Four of these members run the length of a pool vehicle, hold its thrusters and serve as its lifting handles. Positions count from the bow end. The end fittings' shoulders are 797 mm apart; their bodies are turned to suit your part and bonded 23 mm into it. Two of the four also take a brass trim bar of 22 mm diameter inside. Frame plates with 25.65 mm bores hold the member at 385 to 395 and 595 to 605 mm. Thruster clamps, 30 mm wide with 25.8 mm bores, sit at 21, 102, 695 and 776 mm, and we may want to shift them.

Worst load: two people lift the vehicle, 175 N in the middle of a 388 mm span. Chlorinated water. We need four a year.

Drawn 6061-T6 tube of 25.4 mm slides through the 25.65 mm bores as it comes, so sawing to 797 mm is the only cut. I leave the wall without holes, and the clamps can then sit anywhere along it.

A 1.5 mm wall leaves a 22.4 mm bore, enough for the brass bar and its glue. The section modulus is 636 mm³. With 175 N in the middle of 388 mm, the stress is 175 x 388 / 4 / 636 = 27 MPa, and the tube bends by about 0.4 mm.

A solid bar would weigh 1.1 kg instead of 0.24 kg and leave no room for the brass. The tube is anodised against pool water.

The model, in CadQuery:

```python
"""Rail."""

import cadquery as cq

BOW_Y, STERN_Y = -508, 315  # outer faces of the end ribs
RIB_T = 10
RAIL_D, RAIL_WALL = 25.4, 1.5  # 1 inch drawn tube
PLUG_HEAD = 3
KEEL_L = STERN_Y - BOW_Y - 2 * RIB_T
RAIL_L = KEEL_L - 2 * PLUG_HEAD

rail = (
    cq.Workplane("XY")
    .circle(RAIL_D / 2)
    .circle(RAIL_D / 2 - RAIL_WALL)
    .extrude(RAIL_L)
)

result = rail
```
